Two rollers squeeze the strands of a 9 mm wide tail-drive belt together, so that they enter a boom tube of 28 mm bore without touching its rim. Each turns on two 5 × 11 × 5 mm ball bearings, stacked from the roller's foot on an M5 screw whose button head is 9.5 mm wide; the screws stand 36 mm apart, the strands need 20 mm between the rollers, and the belt's middle runs 6 mm above the foot. The smooth back of the belt passes at 6.4 m/s and presses with less than 10 N, in dusty air, and we need 300 rollers a year.

Screws 36 mm apart and a 20 mm gap leave 16 mm for the diameter. At 6.4 m/s such a roller turns at about 7,600 rpm, so it should be light and run true. I turn it from 6061-T6 bar and bore it in the same chucking, then black anodise it.

The bore is plain from end to end, 10.99 mm for a light press on the 11 mm bearings. That leaves a wall of 2.5 mm, ample for 10 N.

The roller is 12 mm long, which centres the 9 mm belt with 1.5 mm to spare at each edge. The two bearings fill 10 mm of it, and the screw's head sits partly in the remaining 2 mm, clear of the bore. There are no flanges: the belt's pulleys guide it. Chamfers of 0.4 mm take the sharp edge off the ends.

CAD program (CadQuery, mm):

```python
"""Belt roller."""

import cadquery as cq

BEARINGS = {"683": (3, 7, 3), "685": (5, 11, 5), "686": (6, 13, 5), "F688": (8, 16, 5), "6800": (10, 19, 5), "6900": (10, 22, 6),
            "6801": (12, 21, 5), "6001": (12, 28, 8), "6002": (15, 32, 9), "6807": (35, 47, 7)}
LEAD_IN = 0.4
SNUG = 0.01
BOND = 0.03
BONDED = ("683", "6800", "6807")  # thin rings that no shoulder holds against their load; the other seats are N7
SEATS = {name: (outside + (BOND if name in BONDED else -SNUG), width) for name, (_, outside, width) in BEARINGS.items()}
PINCH_D = 16
PINCH_L = 12

roller = (
    cq.Workplane("XY")
    .circle(PINCH_D / 2)
    .extrude(PINCH_L)
    .faces("|Z")
    .edges()
    .chamfer(LEAD_IN)
    # A bore with a lead-in.
    .faces(">Z")
    .workplane(origin=(0, 0, PINCH_L))
    .hole(SEATS["685"][0])
    .faces(">Z")
    .edges(cq.selectors.RadiusNthSelector(0))
    .chamfer(LEAD_IN)
)

result = roller
```
